- Bottom half of a cat toy car's body. 200,000 a year.
- Datum: floor under the axle's middle; x left, y back, z up (mm).
- Upper shell: joint z 21, outline R24 about y −29 and −3, flats x ±19; screw posts end at z 30, (±13.3,−25.2), (±7,10.3).
- Drive: slotted lugs, underside z 17.3, (±5,−19.4), (±5,5.2); ⌀7.3 collars through both flanks at z 18.3.
- Main board: underside z 30.2, holes (0,−19.6), (0,5.2).
- Upright cell 6×20×31.5: back y −22.8, foot z 5.6.
- Roller holder: 8.8 wide, y −50.8 to −35.5, top z 12.4; ballast above, seat z 14; screw y −37.6.
- Front board: 14.4 wide, y −41 to −40, foot z 21. Side board: x 11.6–12.6, y −43 to −28.4, foot z 11.4.
- Charging plug 12.35×6.5 at (10,−37.2); cover stud ⌀3 at (9,−19.2).
- Side panels: ⌀2 studs at (y,z) (−37.4,14.2), (−29.9,11.1), (−21.5,11.1), (−40.5,21), (8.8,21).
- Left button: 15×10.5 at (y,z) (−29.2,21.7).
- Loads: roof 25 N, wheel 50 N upward.

The inside is mostly fitted from above, so this shell is an open tray whose posts and slots draw upward. It is moulded in ABS with 2 mm walls and 0.6 degrees of draft. It parts at z 21, the widest line; slides form the holes in the flanks.

Four tubes rise to z 30 and meet the upper shell's posts, so the roof load runs down columns. Their wells sink the screw heads. The drive rests on four posts: two take screws, and two have pegs that place it. The notches round the collars open upward, so the drive can be lowered in, and they take knocks that push a wheel forward, back or down. They can't hold the 50 N upward: the upper shell's edge closes over each collar and takes that, and the four shell screws tie it to this shell.

A wall behind the cell takes its tape, and a guard stands ahead of it. Both small boards slide into slotted posts. The flanks stay closed behind the panels with 1 mm of skin. A lip 1.3 mm high at nose and stern centres the upper shell. The port is 12.8 × 6.9 mm, which clears the plug's grip.

The model, in CadQuery:

```python
"""Lower shell."""

import math
import cadquery as cq

WALL, SHELL_WALL = 1.5, 2
RIB, THIN_WALL = 1.0, 1.2
DRAFT = 0.6  # degrees
PLAY = 0.05  # round a piece that is only located
SCREW_D = 1.7
SCREW_HEAD_D = 3.2
PILOT_SHARE, PILOT_DEPTH = 0.8, 5.6  # the pilot's share of the screw's diameter, and its depth
SCREW_PLAY = 0.2
CLEAR_D = SCREW_D + SCREW_PLAY
POST_D = 3.5
WELL_D = SCREW_HEAD_D + SCREW_PLAY  # sinks a screw's head
BOARD_T = 1.0
BODY_R = 24
NOSE_Y, STERN_Y = -29, -3  # centres of its two round ends
SEAM_Z = 21  # the shells part at the widest line, which leaves a hairline round the nose
BELLY_Z = 2.5
FLANK_X = 19
FLANK_IN_X = 17.1  # the shells are closed behind the panels
FLANK_EDGE_R = 1.2
LIP_H, LIP_HALF = 1.3, 15  # centres the upper shell at nose and stern
SHELL_SCREWS = [(s * x, y) for x, y in ((13.3, -25.2), (7, 10.3)) for s in (-1, 1)]
TUBE_D = WELL_D + 2 * RIB
POST_Z = 30
PANEL_R, PANEL_Z = 12.7, 21.7
PANEL_FRONT_Y, PANEL_REAR_Y = -29.9, -1.8
PANEL_SEAT_X = 18.1  # the floor of the panel's recess
STUD_D = 2
STUD_R = 10.6
STUD_FRONT_TURNS, STUD_REAR_TURNS, STUD_RUN = (90, 135, 225, 270), (45, 90), [(-16, 1), (-21.5, -1)]  # round both ends, and along the top and the bottom
BUTTON_Y, BUTTON_L, BUTTON_H = -29.2, 15, 10.5
KEY_PLAY = 0.15
WHEEL_R = 18.3
AXLE_Z = WHEEL_R
FLOOR_X0 = 8.2
COLLAR_D = 7.3
LUG_X, LUG_YS, LUG_T, LUG_SLOT = 5, (-19.4, 5.2), 2, 1.8  # four forked lugs lie on posts of the lower shell
DRIVE_SCREWS = [(LUG_X, LUG_YS[0]), (-LUG_X, LUG_YS[1])]
DRIVE_PEGS = [(-x, y) for x, y in DRIVE_SCREWS]
LUG_FACE = LUG_T / 2 + 0.03  # at the screw, with the draft
HOLDER_HALF, HOLDER_FRONT_Y, HOLDER_REAR_Y, HOLDER_TOP_Z = 4.4, -50.8, -35.5, 12.4
HOLDER_SCREW_Y = -37.6
WEIGHT_HALF = 7.6
WEIGHT_Z = 14
CELL_T = 6
CELL_W = 20
CELL_BACK_Y, CELL_Z, CELL_SWELL, CELL_SIDE = -22.8, 5.6, 0.6, 0.5
TAPE_T = 0.5
POCKET_TOP_Z, GUARD_Z = 23, 21
MAIN_Y = -7.2
MAIN_Z = 30.2
MAIN_HOLES = [(0, -12.4), (0, 12.4)]
FRONT_W, FRONT_H, FRONT_Y, FRONT_Z = 14.4, 17.6, -40, 29.8
FRONT_SLOT_Z = 26
SIDE_X, SIDE_L, SIDE_H, SIDE_Y, SIDE_Z = 11.6, 14.6, 20.6, -35.7, 21.7
SLOT_DEPTH, SLOT_TOP_Z = 0.7, 20.5
USB_W = 8.94
USB_T = 3.26
USB_Y, USB_Z = -37.2, 10.4
USB_X = SIDE_X - USB_T / 2
PORT_L, PORT_W, PORT_R = 12.8, 6.9, 0.7  # room for the 12.35 x 6.5 grip of a USB Type-C plug, even with square corners
FLAP_T = 1
FLAP_LIP = 0.7
TETHER_X = 9
TETHER_Y = -19.2
TETHER_W = 3.4
TETHER_D = 3
TETHER_Z = 6
SLOPE = math.tan(math.radians(DRAFT))


def polar(r, angle, about=(0, 0)):
    return about[0] + r * math.cos(math.radians(angle)), about[1] + r * math.sin(math.radians(angle))


def cone(x, y, z, r1, r2, height, way):
    return cq.Workplane(obj=cq.Solid.makeCone(r1, r2, height, cq.Vector(x, y, z), cq.Vector(0, 0, way)))


def post(x, y, d, tip, root):
    """A round boss or core pin, d across at its tip, that grows toward its root by the draft."""
    height = abs(root - tip)
    return cone(x, y, tip, d / 2, d / 2 + height * SLOPE, height, root - tip)


def block(x0, x1, y0, y1, tip, root, r=0):
    """A rib, pad or pocket with these sizes at its tip, drafted toward its root; r rounds its corners."""
    grow = abs(root - tip) * SLOPE
    width, length = abs(x1 - x0) + 2 * grow, abs(y1 - y0) + 2 * grow
    base = cq.Workplane(cq.Plane(((x0 + x1) / 2, (y0 + y1) / 2, root), (1, 0, 0), (0, 0, tip - root)))
    if not r:
        outline = base.rect(width, length)
    elif 2 * r < min(abs(x1 - x0), abs(y1 - y0)) - 0.01:
        outline = base.placeSketch(cq.Sketch().rect(width, length).vertices().fillet(r + grow))
    else:
        outline = base.slot2D(max(width, length), min(width, length), 90 if length > width else 0)
    return outline.extrude(abs(tip - root), taper=DRAFT)


def oval(x, y, length, width, tip, root):
    """A round-ended pad or pocket, long in x or y."""
    return block(x - length / 2, x + length / 2, y - width / 2, y + width / 2, tip, root, min(length, width) / 2)


def pilot(x, y, mouth, way, depth=PILOT_DEPTH):
    """The cored hole for a tapping screw, with its lead-in."""
    hole = cone(x, y, mouth, (PILOT_SHARE * SCREW_D + depth * SLOPE) / 2, (PILOT_SHARE * SCREW_D - depth * SLOPE) / 2, depth, way)
    return hole.union(cone(x, y, mouth, SCREW_D / 2, PILOT_SHARE * SCREW_D / 2, 0.3, way))


def turned(*points):
    """A body of revolution about z through (radius, z) points."""
    return cq.Workplane("XZ").polyline(points).close().revolve(360, (0, 0, 0), (0, 1, 0))


def hull(inset=0):
    """The capsule below the seam, so far under its skin."""
    r = BODY_R - inset
    bend = SEAM_Z - BELLY_Z - inset
    profile = (
        cq.Workplane("XZ", origin=(0, NOSE_Y, 0))
        .moveTo(0, SEAM_Z)
        .lineTo(r, SEAM_Z)
        .threePointArc(polar(bend, -45, (r - bend, SEAM_Z)), (r - bend, SEAM_Z - bend))
        .lineTo(0, SEAM_Z - bend)
        .close()
    )
    nose = profile.revolve(180, (0, 0, 0), (0, -1, 0))
    stern = nose.mirror("XZ", (0, (NOSE_Y + STERN_Y) / 2, 0))
    middle = profile.toPending().extrude(NOSE_Y - STERN_Y)
    return middle.union(middle.mirror("YZ")).union(nose).union(stern)


def between_flanks(half):
    """All that lies within this half width at the seam, drafted away from it."""
    return block(-half + 30 * SLOPE, half - 30 * SLOPE, -70, 40, SEAM_Z - 30, SEAM_Z)


def skin():
    body = hull().intersect(between_flanks(FLANK_X))
    return body.faces("<X or >X").edges("not >Z").fillet(FLANK_EDGE_R)


def studs():
    """Where the panel's studs stand, in y and z; the two at its ends lie on the seam. The gear cover leaves no room behind the wheel's lower half."""
    ends = [polar(STUD_R, turn, (y, PANEL_Z)) for y, turns in ((PANEL_FRONT_Y, STUD_FRONT_TURNS), (PANEL_REAR_Y, STUD_REAR_TURNS)) for turn in turns]
    return [*ends, *[(y, PANEL_Z + s * STUD_R) for y, s in STUD_RUN], (PANEL_FRONT_Y - STUD_R, SEAM_Z), (PANEL_REAR_Y + STUD_R, SEAM_Z)]


def bare_shell():
    """Hollow; each flank has a recess and stud holes for its panel, and a notch on the seam for the bearing; the left one has another for the button."""
    seat = COLLAR_D / 2
    shell = skin().cut(hull(SHELL_WALL).intersect(between_flanks(FLANK_IN_X)))
    panel_h = 2 * (PANEL_R + PLAY)
    for s in (-1, 1):
        recess = (
            cq.Workplane("YZ", origin=(s * PANEL_SEAT_X, (PANEL_FRONT_Y + PANEL_REAR_Y) / 2, PANEL_Z))
            .slot2D(PANEL_REAR_Y - PANEL_FRONT_Y + panel_h, panel_h)
            .extrude(s * WALL)
        )
        shell = shell.cut(recess)
    notch = (
        cq.Workplane("YZ")
        .moveTo(-seat, AXLE_Z)
        .threePointArc((0, AXLE_Z - seat), (seat, AXLE_Z))
        .lineTo(seat + 0.1, SEAM_Z - 0.6)
        .lineTo(seat + 0.5, SEAM_Z + 0.1)
        .lineTo(-seat - 0.5, SEAM_Z + 0.1)
        .lineTo(-seat - 0.1, SEAM_Z - 0.6)
        .close()
        .extrude(BODY_R, both=True)
    )
    stud_holes = cq.Workplane("YZ").pushPoints(studs()).circle(STUD_D / 2 + PLAY).extrude(BODY_R, both=True)
    button = (
        cq.Workplane("YZ", origin=(0, BUTTON_Y, PANEL_Z))
        .slot2D(BUTTON_L + 2 * KEY_PLAY, BUTTON_H + 2 * KEY_PLAY)
        .extrude(BODY_R)
    )
    return shell.cut(notch).cut(stud_holes).cut(button)


def holder_plug(grow=0, top=HOLDER_TOP_Z):
    return block(-HOLDER_HALF - grow, HOLDER_HALF + grow, HOLDER_FRONT_Y - grow, HOLDER_REAR_Y + grow, top, 0, HOLDER_HALF + grow)


def port_pocket(grow=0, more=0):
    """The recess under the charging socket."""
    return block(USB_X - PORT_W / 2 - grow, USB_X + PORT_W / 2 + grow, USB_Y - PORT_L / 2 - grow, USB_Y + PORT_L / 2 + grow, USB_Z + more, 0, max(PORT_R + grow, 0.3))


def flap_outline(grow=0):
    """The charging cover in plan: a flap, a strap, and a pad for its stud."""
    return (
        port_pocket(FLAP_LIP + grow)
        .union(block(TETHER_X - TETHER_W / 2 - grow, TETHER_X + TETHER_W / 2 + grow, USB_Y, TETHER_Y, USB_Z, 0))
        .union(post(TETHER_X, TETHER_Y, TETHER_D + 2 * (FLAP_LIP + grow), USB_Z, 0))
    )


def make_lower_shell():
    cell_front, wall_y = CELL_BACK_Y - CELL_T - CELL_SWELL, CELL_BACK_Y + TAPE_T + 0.1
    side_front, side_rear, side_foot = SIDE_Y - SIDE_L / 2, SIDE_Y + SIDE_L / 2, SIDE_Z - SIDE_H / 2
    front_foot, lip_r, lug_z = FRONT_Z - FRONT_H / 2, BODY_R - SHELL_WALL - 0.1, AXLE_Z - LUG_FACE
    main_posts = [(x, MAIN_Y + y) for x, y in MAIN_HOLES]

    fittings = cq.Workplane()
    for x, y in SHELL_SCREWS:
        fittings = fittings.union(post(x, y, TUBE_D, POST_Z, 0))
    # the cell's pocket: a wall for its tape, a guard toward the nose weight, and two ribs under it
    fittings = fittings.union(block(-FLOOR_X0 + 0.5, FLOOR_X0 - 0.5, wall_y, wall_y + RIB - 0.1, POCKET_TOP_Z, 0))
    fittings = fittings.union(block(-WEIGHT_HALF, WEIGHT_HALF, cell_front - RIB - 0.2, cell_front - 0.2, GUARD_Z, 0))
    for s in (-1, 1):
        fittings = fittings.union(block(s * 3.5, s * (3.5 + RIB), cell_front - 0.5, wall_y + 0.5, CELL_Z, 0))
    # posts for the drive and the main board: the front ones lean on the cell's wall, and webs tie the drive's rear ones to the tubes
    for x, y, top in [*[(x, y, lug_z) for x, y in DRIVE_SCREWS + DRIVE_PEGS], *[(x, y, MAIN_Z) for x, y in main_posts]]:
        if y > 0:
            fittings = fittings.union(post(x, y, POST_D, top, 0))
        else:
            fittings = fittings.union(block(x - POST_D / 2, x + POST_D / 2, wall_y + 0.25, y + POST_D / 2, top, 0, POST_D / 2))
    for s in (-1, 1):
        fittings = fittings.union(block(s * LUG_X, s * (LUG_X + THIN_WALL), LUG_YS[1], SHELL_SCREWS[-1][1], lug_z - 1, 0))
    peg = turned((0, 0), (LUG_SLOT / 2 - PLAY, 0), (LUG_SLOT / 2 - PLAY, LUG_T), (LUG_SLOT / 2 - 0.45, LUG_T + 0.8), (0, LUG_T + 0.8))
    for x, y in DRIVE_PEGS:
        fittings = fittings.union(peg.translate((x, y, lug_z)))
    fittings = fittings.union(holder_plug(RIB + PLAY, WEIGHT_Z))
    fittings = fittings.union(port_pocket(RIB + 0.1, side_foot - USB_Z))
    fittings = fittings.union(post(TETHER_X, TETHER_Y, TETHER_D + 2 * WALL, TETHER_Z, 0))
    # slotted posts for the two small boards
    for s in (-1, 1):
        fittings = fittings.union(block(s * (FRONT_W / 2 - SLOT_DEPTH), s * (FRONT_W / 2 + RIB - 0.1), FRONT_Y - BOARD_T - RIB, FRONT_Y + RIB, FRONT_SLOT_Z, 0))
    fittings = (
        fittings
        .union(block(SIDE_X - RIB - 0.1, SIDE_X + BOARD_T + RIB, side_front - RIB, side_front + SLOT_DEPTH, SLOT_TOP_Z, 0, 0.6))
        .union(block(CELL_W / 2 + CELL_SIDE, SIDE_X + BOARD_T + RIB + 0.1, side_rear - SLOT_DEPTH, side_rear + 2.4, SLOT_TOP_Z - 3, 0))
        .union(block(CELL_W / 2 + CELL_SIDE, SIDE_X - 0.15, side_rear - SLOT_DEPTH, side_rear + 2.4, SLOT_TOP_Z, 0))
        .intersect(hull(WALL / 2).union(block(-FLANK_X, FLANK_X, -45, 15, POST_Z + 1, SEAM_Z)))
    )

    lip_in_r = lip_r - RIB - 0.25
    lip = (
        oval(0, (NOSE_Y + STERN_Y) / 2, 2 * lip_r, STERN_Y - NOSE_Y + 2 * lip_r, SEAM_Z + LIP_H, SEAM_Z)
        .union(hull(WALL / 2))
        .cut(oval(0, (NOSE_Y + STERN_Y) / 2, 2 * lip_in_r, STERN_Y - NOSE_Y + 2 * lip_in_r, 0, SEAM_Z + 2 * LIP_H))
        .intersect(block(-LIP_HALF, LIP_HALF, -60, 30, SEAM_Z + 2 * LIP_H, 0))
    )

    shell = (
        bare_shell()
        .union(lip)
        .union(fittings)
        .cut(holder_plug(PLAY))
        .cut(port_pocket())
        .cut(flap_outline(2 * PLAY).cut(hull(FLAP_T)))
        .cut(oval(USB_X - 0.05, USB_Y, USB_T + 0.2, USB_W + 0.3, USB_Z, side_foot + 0.01))
        .cut(block(-FRONT_W / 2 - PLAY, FRONT_W / 2 + PLAY, FRONT_Y - BOARD_T - 0.02, FRONT_Y + 0.02, front_foot, POST_Z))
        .cut(block(SIDE_X - 0.02, SIDE_X + BOARD_T + 0.02, side_front - PLAY, side_rear + PLAY, side_foot + 0.02, SEAM_Z))
    )
    for x, y in SHELL_SCREWS:
        shell = shell.cut(post(x, y, WELL_D, POST_Z - WALL, 0))
    for point in [*[(x, y, POST_Z) for x, y in SHELL_SCREWS], (0, HOLDER_SCREW_Y, WEIGHT_Z)]:
        shell = shell.cut(cq.Workplane(origin=point).cylinder(4, CLEAR_D / 2))
    shell = shell.cut(cq.Workplane(origin=(TETHER_X, TETHER_Y, TETHER_Z)).cylinder(8, TETHER_D / 2 + PLAY))
    for x, y in DRIVE_SCREWS:
        shell = shell.cut(pilot(x, y, lug_z, -1))
    for x, y in main_posts:
        shell = shell.cut(pilot(x, y, MAIN_Z, -1, PILOT_DEPTH + 0.5))
    return shell


result = make_lower_shell()
```
